The camera head of a sewer crawler turns endlessly on a hollow spindle. The neck is the fixed sleeve that carries this spindle and keeps water out. 200 a year.

Distances run forward from the floor of the carrier's bore, which is 40 mm in diameter and 7 mm deep. The wall behind that floor is 4 mm thick and can be reached from the rear.
- Rear bearing 15 × 24 × 5 from 0 mm; front bearing 17 × 26 × 5 from 24 mm.
- Rotary seal 22 × 30 × 5 from 32.5 mm.
- Between the bearings the spindle is up to 17 mm thick. Its flange, 44 mm across, turns at 39 mm.
- The head can be pushed rearward with 140 N, 41 mm off the axis, on top of 1.1 N m from its weight.
- Water pressure: 1 bar.

Everything here is round and on one axis, so the neck is turned from 6061-T6 bar. The outside and the front bearing seat are cut in one chucking, which keeps the front seat true to the spigot, and the rear seat follows in soft jaws.

It is 38 mm long and ends 1 mm short of the turning flange. Its rear 7 mm are the spigot in the carrier, with a groove for a 2 mm O-ring. Three M3 threads in the rear face, on a 16 mm radius, take screws through the carrier's wall, so no screw is exposed to the water.

A 22 mm bore between the seats leaves a shoulder behind each outer ring and clears the spindle. In front, the bore opens to 30 mm for the seal.

The push adds 140 × 0.041 = 5.7 N m to the head's weight. Over the 24 mm between the bearings, 6.8 N m makes about 285 N.

The model, in CadQuery:

```python
"""Neck, along z toward the front; the floor of the carrier's bore lies at z = 16, and +y is up."""

import math
import cadquery as cq

LEAD_IN = 0.5  # chamfer of bores and shaft ends
SLIP = 0.04  # comes off a shaft or spigot that slides in
PRESS = 0.02  # half of it comes off a bore that grips a bearing
PITCH = {1.6: 0.35, 2: 0.4, 2.5: 0.45, 3: 0.5, 4: 0.7, 5: 0.8, 6: 1, 8: 1.25}  # ISO 261, coarse
GROOVE = {2: (2.6, 1.5), 1.5: (2, 1.15)}  # width and depth for an O-ring's cord
BEARING = {6002: (15, 32, 9), 6001: (12, 28, 8), 6801: (12, 21, 5), 6802: (15, 24, 5), 6803: (17, 26, 5), "30/8": (8, 22, 11), "NJ202": (15, 35, 11)}
NECK_X, NECK_END, NECK_D, NECK_SCREW_R = 16, 54, 40, 16
NECK_BORE, NECK_FRONT_BEARING, PAN_SEAL, PAN_SEAL_X = 22, 40, (22, 30, 5), 48.5


def polar(r, angle):
    return r * math.cos(math.radians(angle)), r * math.sin(math.radians(angle))


NECK_POINTS = [polar(NECK_SCREW_R, a) for a in (90, 225, 315)]


def turned(*points):
    """A turned piece from its half section (radius, z)."""
    return cq.Workplane("XZ").polyline(points).close().revolve(360, (0, 0, 0), (0, 1, 0))


def ring_groove(d, z, play=SLIP):
    """Section points, rising in z, of the groove for a 2 mm cord round a spigot that goes into a bore of d."""
    wide, deep = GROOVE[2]
    return [((d - play) / 2, z - wide / 2), (d / 2 - deep, z - wide / 2), (d / 2 - deep, z + wide / 2), ((d - play) / 2, z + wide / 2)]


def tapped(d, depth):
    """A tapped hole from the origin along z, with the drill's cone at its end."""
    pitch = PITCH[d]
    drill, deep = round(d - pitch + 0.01, 1), depth + 1.6 * pitch
    return turned(
        (0, 0), (d / 2, 0), (d / 2, depth), (drill / 2, depth),
        (drill / 2, deep), (0, deep + drill / 2 * math.tan(math.radians(20))))


rear, front = ((BEARING[number][1] - PRESS / 2) / 2 for number in (6802, 6803))
r, seal, bore, rear_end = (NECK_D - SLIP) / 2, PAN_SEAL[1] / 2, NECK_BORE / 2, NECK_X + BEARING[6802][2]
neck = turned(
    (rear, NECK_X + 0.3), (rear + 0.3, NECK_X),
    (r - LEAD_IN, NECK_X), (r, NECK_X + LEAD_IN),
    *ring_groove(NECK_D, NECK_X + 3.4),
    (r, NECK_END - 1), (r - 1, NECK_END),
    (seal + LEAD_IN, NECK_END), (seal, NECK_END - LEAD_IN),
    (seal, PAN_SEAL_X),
    (front + LEAD_IN, PAN_SEAL_X), (front, PAN_SEAL_X - LEAD_IN),
    (front, NECK_FRONT_BEARING), (bore, NECK_FRONT_BEARING), (bore, rear_end), (rear, rear_end))

screw_hole = tapped(3, 7)
for x, y in NECK_POINTS:
    neck = neck.cut(screw_hole.translate((x, y, NECK_X)))

result = neck
```
